- Closes the front wall of a metal module housing against radio noise, round a plastic fibre ferrule.
- Sizes are centred on the ferrule's axis.
- Ferrule passing through: 6.4 x 2.5.
- Metal wall behind: opening 7.2 x 3.2 to be covered. The wall's two halves meet 2.05 above the axis; there both slope back by 0.5, over 1.1 of height each, to lead the gasket in.
- Plastic plate in front: 14.2 x 8.4, standing 1.2 from the wall once closed. Two slots go through it, 2.15 high, from 4.0 to 4.9 on each side of the axis.
- Pocket between them: 11.0 x 8.6.
- Slipped on along the ferrule; the two housing halves then close on it from above and below.
- -40 to 85 °C, no servicing; 200,000 a year.

It must conduct, and it must keep pressing on the wall although both neighbours vary. Silicone filled with nickel and graphite does this, cut from sheet on a steel-rule die.

Sheet of 1.5 mm is squeezed to the 1.2 mm gap, or 20%. The outline of 10 x 7.2 mm overlaps the wall's opening by 1.4 mm at the ends and 2 mm above and below, and leaves at least 0.5 mm of the pocket free all round. Where the wall's halves meet, their slopes open the gap to 1.7 mm, more than the sheet, so above the opening the gasket presses over its top 1.15 mm only. Beside the opening a gap of at most 0.2 x 0.8 mm can stay, which is small against the window that the plastic ferrule fills.

The pocket's free room sets the outline. Silicone keeps its volume, so at 20% squeeze the webs of 1.8 and 2.35 mm spread by a quarter, 0.45 and 0.59 mm, where 0.5 and 0.7 mm are free. An outline of 10.6 x 8 mm would overlap the wall more, but its webs of 2.1 and 2.75 mm would spread by 0.53 and 0.69 mm into 0.2 and 0.3 mm. The wall's slopes and the plate's slots would take up some of this, but not below the opening: there a section of 4.1 mm² would have 3.7 mm² of room. It would hold the housing open or be forced into the gaps. Where the plate's slots leave the ends unbacked, over 2.15 mm of height, only the inner 0.4 mm of the overlap presses firmly, which still closes the ring.

The window is the ferrule's own 6.4 x 2.5 mm, so no slit stays open there. The narrowest web is 1.8 mm, still more than the sheet's thickness, which cuts cleanly and does not tear when the gasket is slipped on. Outer corners have a radius of 0.8 mm.

The part in FreeCAD (millimetres):

```python
"""Shield gasket."""

import FreeCAD as App
import Part
from FreeCAD import Vector

MT_W = 6.4
MT_H = 2.5
GASKET_W = 10  # width and height leave the squeezed silicone room to spread in its pocket
GASKET_H = 7.2
GASKET_R = 0.8
GASKET_T = 1.5

gasket = Part.makeBox(GASKET_W, GASKET_H, GASKET_T, Vector(-GASKET_W / 2, -GASKET_H / 2, 0))
corners = [
    e for e in gasket.Edges
    if abs(e.Vertexes[0].Z - e.Vertexes[1].Z) > GASKET_T / 2
]
gasket = gasket.makeFillet(GASKET_R, corners)
window = Part.makeBox(MT_W, MT_H, GASKET_T, Vector(-MT_W / 2, -MT_H / 2, 0))

result = gasket.cut(window)
Part.show(result)
```
